- Job: the moving plate of a spring-applied brake. Springs push it against a friction disc; an electromagnet pulls it back.
- Datum: the magnet's pole face, z = 0, and the shaft axis; z towards the disc, angles from +x.
- Poles: two rings, radius 12 to 18 and 24.5 to 32.
- Disc: with the brake closed and the lining new, its near face is at z 2.95; lining 42 to 50 mm across. Release needs at least 0.1 mm of travel; the magnet can bridge 0.25 mm, wear included.
- Six springs, 4.2 mm across, 19.6 N each, push at radius 28, every 60° from 0°.
- Three fixed pins, 5 mm across, radius 28, at 30, 150 and 270°, guide it and take 0.95 N m.
- Four M3 screws pass at radius 28, at 45, 135, 225 and 315°.
- A hub 23 mm across its corners turns in the middle.
- Room 69 mm across; about 100 °C; 20,000 a year.

It must carry magnetic flux and stay flat, so it is a ring of soft steel, DC01, blanked and then ground.

Thickness sets the gap: 2.95 - 2.8 = 0.15 mm. That frees the disc and leaves 0.1 mm for wear. Grinding holds it where rolled sheet wouldn't. Thinner steel would also choke the flux: at radius 18 the section is 2π x 18 x 2.8 = 317 mm², already less than the inner pole's 565 mm².

The ring spans 24 to 64 mm. It covers both poles and stays 0.5 mm from the hub's corners.

Three closed holes of 5.2 mm slide on the pins with 0.2 mm of play. Each pin takes 0.95 / 0.028 / 3 = 11 N. Only 1.4 mm of steel is left outside these holes, half the thickness, so they are drilled in a jig and not punched. The M3 screws pass through 4 mm slots, open at the rim. Zinc, 5 µm thick, protects the faces.

The model, in build123d:

```python
"""Armature. Here z = 0 is its face towards the magnet; with the brake closed and the lining new, that face is at z 0.15 from the pole face."""

import math
from build123d import *

BRAKE_D = 64
BRAKE_R = 28
SPACER_ANGLES = (30, 150, 270)
YOKE_ID = 24
ARMATURE_T, GUIDE_PLAY = 2.8, 0.2
SPACER_D = 5
SCREW_SLOT_W = 4
HOUSING_ANGLES = (45, 135, 225, 315)  # of the M3 screws, at radius BRAKE_R


def polar(r, angle):
    return r * math.cos(math.radians(angle)), r * math.sin(math.radians(angle))


def circle_of(r, angles, z=0):
    return [(*polar(r, a), z) for a in angles]


def brake_ring(bore):
    """The ring with its screw slots, still without the holes for the pins."""
    with BuildSketch() as ring:
        Circle(BRAKE_D / 2)
        Circle(bore / 2, mode=Mode.SUBTRACT)
        with PolarLocations(BRAKE_R + 5, len(HOUSING_ANGLES), HOUSING_ANGLES[0]):
            SlotCenterToCenter(10, SCREW_SLOT_W, mode=Mode.SUBTRACT)
    return ring.sketch


with BuildPart() as armature:
    extrude(brake_ring(YOKE_ID), ARMATURE_T)
    with Locations(circle_of(BRAKE_R, SPACER_ANGLES)):
        Hole((SPACER_D + GUIDE_PLAY) / 2)

result = armature.part
```
